A spraying aircraft carries 70 L of farm chemicals in this vessel. Millimetres: x across, y rearward, z up from the ground, below the aircraft's centre.

- It hangs under a frame at z 495 by four M5 screws from above, at x ±135, y −78 and 42.
- It rests on two rubber pads, 240 long, centred at x ±218, y −18, z 221. Their faces rise outward at 27°.
- Batteries in a cradle, 189 by 235, hang down to z 343 at x 0, y 0.
- Two polyethylene filler necks with 147 spigots and a polyethylene outlet with a 47 spigot are welded on. The outlet sits at x 0, y 10 and must lie at the lowest level.
- A level sensor needs a 20 hole in the floor at y −163.
- A pump plate takes four M5 on the back, at x ±72, z 260 and 370.
- At most 1,150 wide.
- Landings at 2 g.
- 6,000 a year.

HDPE resists the chemicals and welds to the necks and outlet. I rotomould it: the shape is closed, with a deep well, and the mould costs far less than a blow mould of this size. The wall is 3 mm.

The well for the batteries is about 205 by 253 mm at its floor, at z 336, which leaves more than 5 mm round the packs and their cradle. It takes some 8.5 L from the middle, so two wings carry the volume outward to 1,040 mm. Their floors fall inward, steepen to the pads' 27° and end in a sump at z 172, where the outlet sits. A drilled way for a drain pipe lets wash water out of the well.

The top ends at z 491. The 4 mm heads of sealing rivet nuts fill the gap to the frame, and their holes are 9 mm. The large openings are routed after moulding. The hollows at the wing tips are open above and have no edge to lift by, so they are no grips: carry the empty tank by the undersides of its wings. There are no baffles, so sloshing must be tested.

CAD program (CadQuery, mm):

```python
"""Tank."""

import math
import cadquery as cq

BOTH = (1, -1)
CORE_DRAFT = 3
MOULD_DRAFT = 1


def sin(degrees):
    return math.sin(math.radians(degrees))


def cos(degrees):
    return math.cos(math.radians(degrees))


def tan(degrees):
    return math.tan(math.radians(degrees))


def corners(x, y):
    return [(x, y), (-x, y), (x, -y), (-x, -y)]


BEAM_Z = 520
RAIL = (40, 25)
RAIL_X = 135
RAIL_Y = 205
MODULE_Y = -18
RAIL_Z = BEAM_Z - RAIL[1]
SPLAY = 24
TEE_AT = 318
CROSSBAR_X, CROSSBAR_Y = (v + TEE_AT * sin(SPLAY) * sin(45) for v in (RAIL_X, RAIL_Y))
CROSSBAR_Z = RAIL_Z - TEE_AT * cos(SPLAY)
TANK_W, TANK_D, TANK_END_D, TANK_WALL, TANK_EDGE = 1040, 404, 356, 3, 35
TANK_BOTTOM = 172
TANK_WING = 266
TANK_TIP = 290
TANK_DECK = 440
TANK_SLOPE = 27
SADDLE_H = 19
INSERT_HEAD, INSERT_D, TANK_SCREW_Y = 4, 9, 60
TANK_SCREWS = [(x, MODULE_Y + y) for x, y in corners(RAIL_X, TANK_SCREW_Y)]
TANK_TOP = RAIL_Z - INSERT_HEAD
HUMP_X, HUMP_Y, HUMP_SLOPES = 170, 160, (30, 76)
TANK_STEP, TANK_STEP_Z, TANK_STEP_SLOPE, TANK_GRIP, TANK_RECESS = 6, 336, 32, (110, 22, 408), (170, 24, 395)  # the last two: length, depth and floor
WELL = (204, 252)
WELL_Z = 336
DRAIN_Y = -45
DRAIN_D = 16
FILLER_X = 372
FILLER_D = 148
OUTLET_Y = 10
OUTLET_D = 48
SENSOR_Y = -163
SENSOR_D = 20
BRACKET_Z = 175
BRACKET_SCREWS = [(s * 72, z) for s in BOTH for z in (85, 195)]


def level(z):
    """Sketch plane at a height: x across, y up the sheet."""
    return cq.Workplane("XY", origin=(0, 0, z))


def across(x):
    """Sketch plane square to x: y across, z up the sheet."""
    return cq.Workplane("YZ", origin=(x, 0, 0))


def side(y):
    """Sketch plane square to y, facing -y: x across, z up the sheet."""
    return cq.Workplane("XZ", origin=(0, y, 0))


def outline(points, plane):
    """A closed wire through corners (u, v), or (u, v, radius) where they are rounded."""
    if sum(a[0] * b[1] - a[1] * b[0] for a, b in zip(points, [*points[1:], points[0]])) < 0:
        points = points[::-1]
    turns = []
    for before, here, after in zip([points[-1], *points], points, [*points[1:], points[0]]):
        corner = cq.Vector(*here[:2])
        if len(here) < 3:
            turns.append([corner])
            continue
        back, on = (cq.Vector(*before[:2]) - corner).normalized(), (cq.Vector(*after[:2]) - corner).normalized()
        half, radius = math.degrees(back.getAngle(on)) / 2, here[2]
        middle = corner + (back + on).normalized() * (radius / sin(half) - radius)
        turns.append([corner + back * (radius / tan(half)), middle, corner + on * (radius / tan(half))])
    wire = plane.moveTo(turns[0][0].x, turns[0][0].y)
    for i, turn in enumerate(turns):
        if i:
            wire = wire.lineTo(turn[0].x, turn[0].y)
        if len(turn) == 3:
            wire = wire.threePointArc(turn[1], turn[2])
    return wire.close()


def symmetric(half):
    """The corners of an outline from those of its right half."""
    return [*half, *((-p[0], *p[1:]) for p in reversed(half) if p[0])]


def oblong(width, height, radius, plane, at=(0, 0)):
    spots = [(at[0] + i * width / 2, at[1] + j * height / 2) for i, j in ((1, 1), (-1, 1), (-1, -1), (1, -1))]
    return outline([(*p, radius) for p in spots], plane)


def girth(flank):
    """The corners of the tank's plan from those of its right rear quarter."""
    return symmetric([(x, MODULE_Y + s * y, r) for s in BOTH for x, y, r in flank[::s]])


def shrunk(wire, inset):
    return wire.offset2D(-inset) if inset else wire


def on_skin(shape):
    """A filter for the edges that lie on the surface of a shape."""
    skin = cq.Compound.makeCompound(shape.Shells())
    return lambda e: cq.Vertex.makeVertex(*e.positionAt(0.5).toTuple()).distance(skin) < 0.01


def tank_body(inset):
    """The closed tank as it leaves the mould, or the room inside it; the origin is on the floor under it."""
    bed_x, bed_z = CROSSBAR_X - SADDLE_H * sin(TANK_SLOPE), CROSSBAR_Z + SADDLE_H * cos(TANK_SLOPE)
    sump, wing = (bed_x + (z - bed_z) / tan(TANK_SLOPE) for z in (TANK_BOTTOM, TANK_WING))
    front = outline(symmetric([(sump, TANK_BOTTOM, 80), (wing, TANK_WING, 150), (TANK_W / 2 + 20, TANK_TIP), (TANK_W / 2 + 20, TANK_DECK)]), side(TANK_D))
    plan = outline(girth([(230, TANK_D / 2, 600), (TANK_W / 2, TANK_END_D / 2, 180)]), level(0))

    slabs = []
    for half, slope, plane in zip((HUMP_X, HUMP_Y), HUMP_SLOPES, (side(400), across(-400))):
        edge = half - inset * tan(slope / 2)
        slabs.append(outline(symmetric([(edge + 70 / tan(slope), TANK_TOP - inset - 70), (edge, TANK_TOP - inset)]), plane).extrude(800))
    hump = slabs[0].intersect(slabs[1]).edges("not <Z").fillet(24 - inset)

    # a notch at each wing's end and a recess in the front, all open above
    hollows = []
    for (length, depth, floor), edge, turn in ((TANK_GRIP, TANK_W / 2, 0), (TANK_GRIP, TANK_W / 2, 180), (TANK_RECESS, TANK_D / 2, -90)):
        hollow = (
            oblong(2 * (depth + inset), length + 2 * inset, 16 + inset, level(floor - inset), (edge, 0))
            .extrude(TANK_DECK + 10 - floor, taper=-CORE_DRAFT)
            .faces("<Z").edges().fillet(8 + inset)
            .rotate((0, 0, 0), (0, 0, 1), turn)
            .translate((0, MODULE_Y, 0))
        )
        hollows.append(hollow.val())
    hollows = cq.Compound.makeCompound(hollows)

    # the wings are drawn in below their waist
    drawn_in = [(230, TANK_D / 2 + 2, 600), (TANK_W / 2 - TANK_STEP, TANK_END_D / 2 - 1.5 * TANK_STEP, 170)]
    waist = shrunk(outline(girth(drawn_in), level(TANK_STEP_Z - TANK_STEP + inset * tan(TANK_STEP_SLOPE / 2))), inset)
    below = waist.extrude(-TANK_STEP_Z)
    above = waist.toPending().extrude(4 * TANK_STEP, taper=-TANK_STEP_SLOPE)
    step = level(0).rect(2 * TANK_W, 2 * TANK_D).extrude(TANK_STEP_Z + 2 * TANK_STEP).cut(below).cut(above)

    body = shrunk(plan, inset).extrude(TANK_TOP).intersect(shrunk(front, inset).extrude(2 * TANK_D))
    body = (
        body.edges("not |Z")
        .filter(lambda e: not (e.Length() > 100 and e.BoundingBox().xlen < 1))
        .fillet(TANK_EDGE - inset)
    )
    body = body.cut(hollows).edges().filter(on_skin(body.val())).filter(on_skin(hollows)).fillet(6 - inset)
    body = body.cut(step).union(hump)
    foot = (0, -HUMP_Y - 12, TANK_DECK - inset)
    body = body.edges(cq.selectors.NearestToPointSelector(foot)).fillet(8 + inset)

    well = oblong(WELL[0] + 6 + 2 * inset, WELL[1] + 6 + 2 * inset, 20 + inset, level(TANK_TOP))
    body = body.cut(well.extrude(WELL_Z - inset - TANK_TOP, taper=MOULD_DRAFT))
    x, y, z = WELL[0] / 2 + 10, WELL[1] / 2 + 10, WELL_Z - inset
    body = body.edges(cq.selectors.BoxSelector((-x, -y, z - 0.1), (x, y, z + 0.1))).fillet(8 + inset)
    rim = body.faces(">Z").val().innerWires()[0].Edges()
    return body.newObject(rim).fillet(8 - inset)


tank = tank_body(0).cut(tank_body(TANK_WALL))

# filler necks and outlet
tank = (
    tank.copyWorkplane(level(TANK_DECK))
    .pushPoints([(s * FILLER_X, MODULE_Y) for s in BOTH])
    .circle(FILLER_D / 2)
    .cutBlind(-2 * TANK_WALL)
)
tank = tank.copyWorkplane(level(TANK_BOTTOM)).pushPoints([(0, OUTLET_Y)]).circle(OUTLET_D / 2).cutBlind(2 * TANK_WALL)

# screw inserts, drain and sensor
for plane, spots, d, depth in (
    (level(TANK_TOP), TANK_SCREWS, INSERT_D, -TANK_WALL - 2),
    (side(MODULE_Y + TANK_D / 2), [(x, BRACKET_Z + z) for x, z in BRACKET_SCREWS], INSERT_D, TANK_WALL + 2),
    (level(WELL_Z), [(0, DRAIN_Y)], DRAIN_D, -TANK_WALL - 2),
    (level(TANK_BOTTOM), [(0, DRAIN_Y)], DRAIN_D, TANK_WALL + 2),
    (level(TANK_BOTTOM), [(0, SENSOR_Y)], SENSOR_D, TANK_WALL + 2),
):
    tank = tank.copyWorkplane(plane).pushPoints(spots).circle(d / 2).cutBlind(depth)

result = tank
```
